Front wall of a humanoid robot's torso, behind a decorative cover. It comes off whenever the inside is serviced. Datum: middle of the lower edge, z up.

- M3 threads in the torso: (±67, 84), (±67, 165), (±40, 179). The torso is 185 high and 146 between its side walls.
- Rounded bands wrap the lower corners from z = 38 to 74 and start to curve at x = ±45. They take 2.2 mm tapping screws at (±35, 56).
- A voltmeter, 45 x 24, sits in front on M2 screws at (±27, 52), with its leads to the rear.
- The cover stands 12 mm in front on four posts. It carries an 80 mm fan centred at z = 122 that draws air from the torso. The fan's M3 nuts, on a 71.5 mm square, reach 14 mm behind the cover.
- A light board behind the wall, with M3 screws at (±59, 130), shines forward.
- One off; light loads.

Everything here fixes to one plane, so the wall is a flat plate: 2 mm 5052-H32 aluminium, laser cut.

It is 144 mm wide above z = 78 and narrows to an 82 mm tongue below. The tongue ends at x = 41, before the bands start to curve at 45, and still covers their screws at 35.

Two windows, 44 x 60 mm, feed the fan and let the light through, with a 16 mm post between them. The fan's nuts reach 2 mm into the plate. The upper pair falls inside the windows; the lower pair gets 8 mm holes. A third window, 41 x 56 mm, passes the voltmeter's leads and is narrower than its 45 mm body, so the meter rests on the plate at both sides.

The cover's posts go at (±57, 96) and (±57, 175), outside the fan. The voltmeter's M2 threads are tapped in the sheet, five turns deep, which is enough for a 12 g module.

The model, in CadQuery:

```python
"""Chest frame, drawn flat: y is the height, which the brief calls z, and z = 0 is the rear face."""

import cadquery as cq

SHEET = 2
M3_HOLE = 3.4
TAPPING_HOLE = 2.4
HALF = 73
DECK_Z = 185
PLATE_CORNER = 8
BLOCK = 12
BLOCK_STEP = 4
BLOCK_AT = HALF - BLOCK / 2
CORNER_Z = (88, 169)
DECK_BLOCK_X = 36
FRAME_W, FRAME_WAIST, TONGUE_W = 144, 78, 82
CHEST_WINDOW, BELLY_WINDOW, FRAME_SPARES, FAN_NUT_HOLE = ((30, 133), 44, 60, 8), ((0, 52), 41, 56, 7), (10, 20, 30, 50), 8
FRAME_CORNER_HOLE = (56, 86)
BELLY_Z = 56
BELLY_SCREW = 35
CORE_Z = 122
COVER_POSTS = [(x, z) for x in (-57, 57) for z in (96, 175)]
METER_Z = 52
METER_PITCH = 54
METER_SCREWS = [(side * METER_PITCH / 2, METER_Z) for side in (1, -1)]
CORE_PITCH = 118
CORE_BOARD_Z = 130
FAN_PITCH = 71.5


def window(points, width, height, corner):
    return cq.Workplane("XY").pushPoints(points).rect(width, height).extrude(SHEET).edges("|Z").fillet(corner)


def both(points):
    """The points and their mirror images in x."""
    return [(side * x, y) for x, y in points for side in (1, -1)]


def symmetric(half):
    """An outline from its right half, listed from the bottom up."""
    return half + [(-x, y) for x, y in reversed(half)]


CHEST_WALL_HOLES = both([(BLOCK_AT, z - BLOCK_STEP) for z in CORNER_Z] + [(DECK_BLOCK_X + BLOCK_STEP, DECK_Z - BLOCK / 2)])
FRAME_HOLES = both([(x, DECK_Z - BLOCK / 2) for x in FRAME_SPARES] + [(CORE_PITCH / 2, CORE_BOARD_Z), FRAME_CORNER_HOLE]) + COVER_POSTS

frame = (
    cq.Workplane("XY")
    .polyline(symmetric([(TONGUE_W / 2, 0), (TONGUE_W / 2, FRAME_WAIST), (FRAME_W / 2, FRAME_WAIST), (FRAME_W / 2, DECK_Z)]))
    .close()
    .extrude(SHEET)
)
frame = frame.edges("|Z and (not >Y)").fillet(3)
frame = frame.edges("|Z and >Y").fillet(PLATE_CORNER)

frame = frame.cut(window(both(CHEST_WINDOW[:1]), *CHEST_WINDOW[1:]))
frame = frame.cut(window(BELLY_WINDOW[:1], *BELLY_WINDOW[1:]))

for points, d in (
    (CHEST_WALL_HOLES + FRAME_HOLES, M3_HOLE),
    (both([(FAN_PITCH / 2, CORE_Z - FAN_PITCH / 2)]), FAN_NUT_HOLE),
    (METER_SCREWS, 2),  # tapped M2
    (both([(BELLY_SCREW, BELLY_Z)]), TAPPING_HOLE),
):
    frame = frame.cut(cq.Workplane("XY").pushPoints(points).circle(d / 2).extrude(SHEET))

result = frame
```
